Two hinge pivots on a wearable toe exerciser are each held to a side plate by an M5 screw that comes from the inside. Design the nut that closes the screw on the outside.

- On one plate the nut sits in a round recess, 11.5 mm in diameter and 2.5 deep; the screw ends 4.4 mm above the recess's floor. On the other it sits on the flat face, where the screw ends 5.0 mm above it. One nut must suit both.
- A spanner must reach it in either place.
- The pivot takes up to 100 N sideways, 14 mm from the plate. It stands on a flange 11 mm in diameter with a 5.1 mm hole, which the screw must keep from tilting.
- The two nuts are the widest points of the device and brush against bedding and hands.
- 400 a year.

A standard M5 hexagon is 8 mm across flats, and its corners would catch bedding. I turn a round nut from stainless 303 instead, 11 mm in diameter, so it drops into the 11.5 mm recess with 0.25 mm all round.

It is 5 mm thick. The longer screw end comes flush with it, and 2.5 mm stands out of the recess. Two milled flats, 10 mm apart, run from its foot up to the rounded rim, so a thin spanner grips there; even in the recess it finds 5 - 2.5 - 0.8 = 1.7 mm of full flat. The outer rim is rounded by 0.8 mm for hands and cloth, along the flats too, and only after they are milled. Flats milled into a finished rim would cut through the rounding and leave a sharp edge, about 4.6 mm long, at the top of each.

With only 100 N x 14 mm / 5.5 mm = 255 N of tension in the screw, the pivot's flange would tip over its rim. One side starts to lift well before that: for a ring 11 mm outside and 5.1 mm inside, the lever is (11² + 5.1²) / (8 x 11) = 1.67 mm. To keep the whole flange seated, the screw needs 100 N x 14 mm / 1.67 mm = 840 N of tension, which is still little for M5 with 4.4 mm of thread engaged. The thread is plain, so thread locker secures it. A white powder coat finishes the outside, with the thread and the two flats masked: up to 0.1 mm of coat on each flat would bring them to 10.2 mm, too wide for a 10 mm spanner.

The model, in CadQuery:

```python
"""Pivot nut."""

import cadquery as cq

PIVOT_NUT_D = 11
PIVOT_NUT_T = 5
PIVOT_NUT_FLATS = 10

result = (
    cq.Workplane("XY")
    .circle(PIVOT_NUT_D / 2)
    .extrude(PIVOT_NUT_T)
    .intersect(cq.Workplane("XY").box(2 * PIVOT_NUT_D, PIVOT_NUT_FLATS, 2 * PIVOT_NUT_D))  # spanner flats
    .faces(">Z")
    .edges()
    .fillet(0.8)  # after the flats, so that their top edges are rounded too
    .faces(">Z")
    .workplane()
    .hole(5)  # M5
)
```
